A vacuum manifold for laboratory samples has a glass tank under a loose lid, which carries twelve outlets. Sizes in mm, from the tank's centre.

- Rim: ground flat, 233 x 86 outside, opening 205 x 62.
- Foam gasket: 4 thick, 2.8 under vacuum; outline 237.6 x 90.6, opening 202.5 x 60.5. It stays in the lifted lid.
- Ports: x = ±14.75, ±44.25, ±73.75; y = ±14. Below the top face each has a 10 mm countersunk collar, M8 thread to 12, a 6.1 mm sealing plug from 16 to 18, and a needle taper from 24, which stays free.
- Legs below: M8 studs 16 long, at x = ±123, y = ±47.
- The lid finds its place from 3 mm aside.
- Test vacuum 80 kPa; methanol, acetonitrile, hexane.
- The other parts weigh 3.7 kg; the set may weigh 5.
- Bench depth 130.
- 500 a year. Our moulding press takes only hand-sized parts.

Air clamps this lid. At 80 kPa it presses with at least 0.08 x 205 x 62 = 1.0 kN, so there are no clamps to fit.

It is milled from PP plate, as it is too large for the press. It weighs about 0.53 kg; aluminium would make it 1.58 kg and the set 5.3 kg.

The rim enters a groove 10 mm deep. Ramps 4 mm high, at 30 degrees to the walls, lead it in from 3 mm aside. The gasket's outer edge tucks into an undercut of 0.8 mm, so it lifts with the lid.

Each port hole is tapped M8 for 14 mm, then reamed to 6 mm, 0.1 mm under the plug, which seals there without a ring. The 23 mm thickness makes room for this and for leg threads 18 mm deep. Bending is small: a strip resting on the rim, 74 mm apart, carries 0.08 x 74²/8 = 55 N mm per mm. Over the 64 mm³ left between port holes that is 0.9 MPa.

The model, in build123d:

```python
"""Lid."""

from math import radians, tan
from build123d import *

M8, M10, M12, R1_8, R1_4 = (8, 1.25), (10, 1), (12, 1.5), (9.73, 0.907), (13.16, 1.337)
TAP_DRILL = {M8: 6.8, M10: 9, M12: 10.5, R1_8: 8.8, R1_4: 11.8}
DRILL_ANGLE = 118
COLUMNS, PITCH, ROW_GAP = 6, 29.5, 28
FRONT = [((i - (COLUMNS - 1) / 2) * PITCH, -ROW_GAP / 2) for i in range(COLUMNS)]
REAR = [(x, -y) for x, y in FRONT]
GLASS_L = 233
GLASS_W = 86
ROOM_L = 205
ROOM_W = 62
LID_L, LID_W, LID_H, LID_R, LID_EDGE = 266, 114, 23, 10, 1
SEAT_L, SEAT_W, SEAT_R, GROOVE_DEPTH = GLASS_L + 3, GLASS_W + 3, 7, 10
ISLAND_L, ISLAND_W, ISLAND_R = ROOM_L - 2.5, ROOM_W - 1.5, 9
RAMP_H, RAMP_ANGLE = 4, 30  # both walls of the groove lead the lid onto the rim
RAMP_W = RAMP_H * tan(radians(RAMP_ANGLE))
GASKET_T = 4
LIP = 0.8  # the gasket's edge tucks into an undercut in the groove's wall
GASKET = (SEAT_L + 2 * LIP, SEAT_W + 2 * LIP, SEAT_R + LIP)
LID_TAP = 18
LID_DRILL = 20
LID_ANGLE = 140
M8_MOUTH = 9  # countersunk
LEGS = [(sx * (LID_L / 2 - LID_R), sy * (LID_W / 2 - LID_R)) for sx in (-1, 1) for sy in (-1, 1)]
PORT_TAP = 14
PORT_DRILL = 16
PORT_COLLAR_D = 10
PORT_HOLE = 6
UP = (Align.CENTER, Align.CENTER, Align.MIN)


def revolved(outline):
    """A round feature about z, from an outline of (diameter, z) points."""
    with BuildPart() as feature:
        with BuildSketch(Plane.XZ):
            Polygon((0, outline[0][1]), *[(d / 2, z) for d, z in outline], (0, outline[-1][1]), align=None)
        revolve(axis=Axis.Z)
    return feature.part


def point(d, angle=DRILL_ANGLE):
    """The length of a drill's point."""
    return d / 2 / tan(radians(angle / 2))


def drilled(d, depth, angle=DRILL_ANGLE):
    """Outline of a blind hole down from z = 0."""
    return [(d, 0), (d, -depth), (0, -depth - point(d, angle))]


def countersink(d):
    """A 90 degree cone down from z = 0."""
    return revolved([(d, 0), (0, -d / 2)])


def make_gasket():
    with BuildPart() as gasket:
        with BuildSketch():
            RectangleRounded(*GASKET)
            RectangleRounded(ISLAND_L, ISLAND_W, ISLAND_R, mode=Mode.SUBTRACT)
        extrude(amount=GASKET_T)
    return gasket.part


with BuildPart() as lid:
    with BuildSketch():
        RectangleRounded(LID_L, LID_W, LID_R)
    extrude(amount=LID_H)
    chamfer(lid.faces().filter_by(Axis.Z).edges(), LID_EDGE)
    with BuildSketch():
        RectangleRounded(SEAT_L, SEAT_W, SEAT_R)
        RectangleRounded(ISLAND_L, ISLAND_W, ISLAND_R, mode=Mode.SUBTRACT)
    extrude(amount=GROOVE_DEPTH, mode=Mode.SUBTRACT)
    island, skirt = lid.faces().group_by(Axis.Z)[0].sort_by(lambda face: face.length)
    chamfer(island.edges(), RAMP_W, RAMP_H, reference=island)
    chamfer(skirt.inner_wires()[0].edges(), RAMP_W, RAMP_H, reference=skirt)
    with Locations((0, 0, GROOVE_DEPTH - GASKET_T)):
        add(make_gasket(), mode=Mode.SUBTRACT)
    with Locations(Plane.XY.offset(LID_H)), Locations(*FRONT, *REAR):
        add([revolved(drilled(TAP_DRILL[M8], PORT_DRILL, LID_ANGLE)), countersink(PORT_COLLAR_D)], mode=Mode.SUBTRACT)
        CounterBoreHole(PORT_HOLE / 2, M8[0] / 2, PORT_TAP)
    with Locations(*LEGS):
        add([revolved(drilled(TAP_DRILL[M8], LID_DRILL, LID_ANGLE)), countersink(M8_MOUTH)], rotation=(180, 0, 0), mode=Mode.SUBTRACT)
        Cylinder(M8[0] / 2, LID_TAP, align=UP, mode=Mode.SUBTRACT)

result = lid.part
```
